In an air spring, a rubber sleeve is clamped on a polyamide cover by an outer steel ring. The polyamide would creep inward under that steady pressure, and the joint would start to leak. This part backs it up from inside.

- Seat: a bore in the cover, 96.4 mm at its ledge, widening evenly to 97.0 mm over 23 mm.
- The clamped zone lies 4.5 to 18.5 mm above the ledge, at 106 mm diameter.
- The next piece begins 23.5 mm above the ledge.
- Load: up to 8.5 MPa inward over the clamped zone, for the life of the spring.
- It must fit tightly in spite of moulding tolerance, and must not work loose.
- Compressed air, possibly damp, from -40 to 80 °C.
- 30,000 a year.

Only a metal ring stays put under a steady load that makes polyamide creep. If the plastic carries nothing, the hoop stress in a 2 mm wall is 8.5 × 53 / 2 = 225 MPa, just within the 235 MPa yield of S235. A free ring would buckle sooner, near 4 MPa, so this one relies on the cover and the outer ring to keep it round. That needs a test.

I part the ring from mild-steel tube, break its edges by 0.3 mm and zinc-plate it against damp air. It goes in slightly small and is expanded in its seat, which takes up the moulding's tolerance without a machined bore. Its outside ends up following the seat's draft, from 96.4 to 97.0 mm.

It is 22.5 mm long. Standing on the ledge, it covers the clamped zone with 4 mm or more to spare at each end and stops 1 mm short of the next piece.

CAD program (CadQuery, mm):

```python
"""Cover support ring."""

import cadquery as cq

RING_T = 2
COVER_SUPPORT_R = 48.2
COVER_SUPPORT_W = 22.5
TAPER = 0.3

r = COVER_SUPPORT_R
width = COVER_SUPPORT_W
taper = TAPER

ring = (
    cq.Workplane("XZ")
    .polyline([(r, 0), (r + taper, width), (r + taper - RING_T, width), (r - RING_T, 0)])
    .close()
    .revolve(360, (0, 0, 0), (0, 1, 0))
    .edges("%CIRCLE")
    .chamfer(0.3)
)

result = ring
```
